- Turns with a servo motor's shaft and is clamped between flat plates to hold it. It must slide freely along its hub.
- Datum: shaft axis; mm.
- Hub: 20 straight splines, each 5 wide, 62 across the roots and 68 across the tips.
- A friction lining is bonded to each face: 130 outside, 100 inside, 1 thick.
- Four fixed posts, 9 across, stand round it at radius 70.5.
- Torque through one disc: about 29 N m, at a lining friction of 0.35.
- Dry, warm, and almost always clamped or released at standstill.
- 20,000 a year.

The splines decide the material. At a mean radius of about 32.5, 29 N m puts 890 N on the flanks. The corners of the hub's tips and of the disc's teeth are rounded 0.6, which leaves about 1.65 mm of height in touch. With 20 splines bearing in a 1.5 mm sheet, that is 18 MPa. If only a quarter of them touch it is 72 MPa, still comfortable for C45.

One stroke of a compound die cuts rim and splines together, so the linings run true to the hub. The spline hole has 0.1 of play on each flank and 0.3 at tip and root, so the disc slides and only the flanks drive.

The outside is 130, which backs the whole lining and stays 1 mm clear of the posts.

The part in build123d (millimetres):

```python
"""Brake disc."""

import math
from build123d import *

DISC_D = 130
DISC_T = 1.5
SPLINES, SPLINE_ROOT_D, SPLINE_TIP_D, SPLINE_W, SPLINE_PLAY = 20, 62, 68, 5, 0.1


def level(z):
    return Plane.XY.offset(z)


def discs(places, d, z):
    with BuildSketch(level(z)) as outline:
        with Locations(*places):
            Circle(d / 2)
    return outline.sketch


def spline_outline(flank=0.0, radial=0.0, z=0):
    """Straight-sided splines, so much larger on each flank and at tip and root."""
    root = SPLINE_ROOT_D / 2 + radial
    with BuildSketch(level(z)) as outline:
        with PolarLocations(0, SPLINES // 2, 0, 180):
            Rectangle(SPLINE_TIP_D + 2 * radial, SPLINE_W + 2 * flank)
        Circle(root)
        fillet([v for v in outline.vertices() if math.hypot(v.X, v.Y) > root - 1], 0.6)
    return outline.sketch


with BuildPart() as disc:
    extrude(discs([(0, 0)], DISC_D, 0), amount=DISC_T)
    extrude(spline_outline(SPLINE_PLAY, 3 * SPLINE_PLAY), amount=DISC_T, mode=Mode.SUBTRACT)

result = disc.part
```
